When someone drags a power tool by its mains cord, the pull must stop at the housing and not reach the terminals. This part holds the cord down. Datum: the plane of two housing bosses, midway between them.
- Bosses: 8.2 mm across, 15 mm apart, one each side of the cord, taking 4 mm tapping screws with 7.6 mm heads.
- Cord: 7.8 mm round, two cores, soft jacket. Its axis lies 1.6 mm below the datum plane.
- Under the cord, the housing has a narrow saddle 4.9 mm below the plane, which already presses 0.6 mm into the jacket.
- Pull: 150 N along the cord, without cutting the jacket.
- Beside live leads, so it must insulate.
- Quantity: 100,000 a year.

The cord has to be gripped firmly but not cut, so the clamp is a bar with a round groove of the cord's own 3.9 mm radius. The groove's centre lies 2.2 mm below the seat, 0.6 mm lower than the cord's. It therefore presses 0.6 mm into the jacket, and with the saddle the cord is squeezed by 1.2 mm in height. The bosses stand 6.8 mm apart, so they also pinch it by 0.5 mm on each side. The bar seats on the bosses, so the squeeze doesn't depend on how hard the screws are driven.

Glass-filled nylon (PA6-GF30) insulates and is stiff enough to span 15 mm. The bar is 4.4 mm thick, which leaves 2.7 mm over the groove. It is 8.4 mm wide, to cover the bosses, with 4.4 mm holes for the screws. Its sides are drafted by 1 degree, and a plain two-plate mould makes it with no slides. Left sharp, the groove's two ends would press 0.6 mm into the jacket with the mould parting along them, so an edge or its flash could cut the jacket when the cord is pulled. Both ends are therefore rounded by 1 mm, which is more than the 0.6 mm press: the mould parts where the rounding meets the bar's sides, at least 0.4 mm clear of the jacket. The groove keeps its full press over 6.3 mm of its length. The hold at 150 N is to be tested.

CAD program (FreeCAD, mm):

```python
"""Cord clamp."""

import math

import FreeCAD as App
import Part
from FreeCAD import Vector

CORD_D = 7.8
CLAMP_PITCH = 15
CLAMP_Y = -1.6
CLAMP_T = 4.4

draft = CLAMP_T * math.tan(math.radians(1))
r = 8.4 / 2
y = CLAMP_PITCH / 2

middle = Part.Face(Part.makePolygon([
    Vector(-r, -y, 0),
    Vector(r, -y, 0),
    Vector(r - draft, -y, CLAMP_T),
    Vector(-r + draft, -y, CLAMP_T),
    Vector(-r, -y, 0),
])).extrude(Vector(0, CLAMP_PITCH, 0))
end = Part.makeCone(r, r - draft, CLAMP_T, Vector(0, y, 0), Vector(0, 0, 1), 180)
other_end = end.rotated(Vector(0, 0, 0), Vector(0, 0, 1), 180)
body = middle.fuse([end, other_end]).removeSplitter()

# screw holes, widening upwards
holes = [
    Part.makeCone(2.2, 2.2 + draft, CLAMP_T, Vector(0, hole_y, 0))
    for hole_y in (-CLAMP_PITCH / 2, CLAMP_PITCH / 2)
]

# groove, 0.6 below the cord's axis; with the housing's saddle it squeezes the cord by 1.2
cord = Part.makeCylinder(CORD_D / 2, 10, Vector(5, 0, CLAMP_Y - 0.6), Vector(-1, 0, 0))

clamp = body.cut(holes).cut(cord).removeSplitter()

# the groove's ends are rounded by more than the 0.6 press, to keep edge and flash off the jacket
groove = [f for f in clamp.Faces if isinstance(f.Surface, Part.Cylinder)][0]
groove_ends = [e for e in groove.Edges if abs(e.CenterOfMass.x) > 1]
result = clamp.makeFillet(1, groove_ends)
Part.show(result)
```
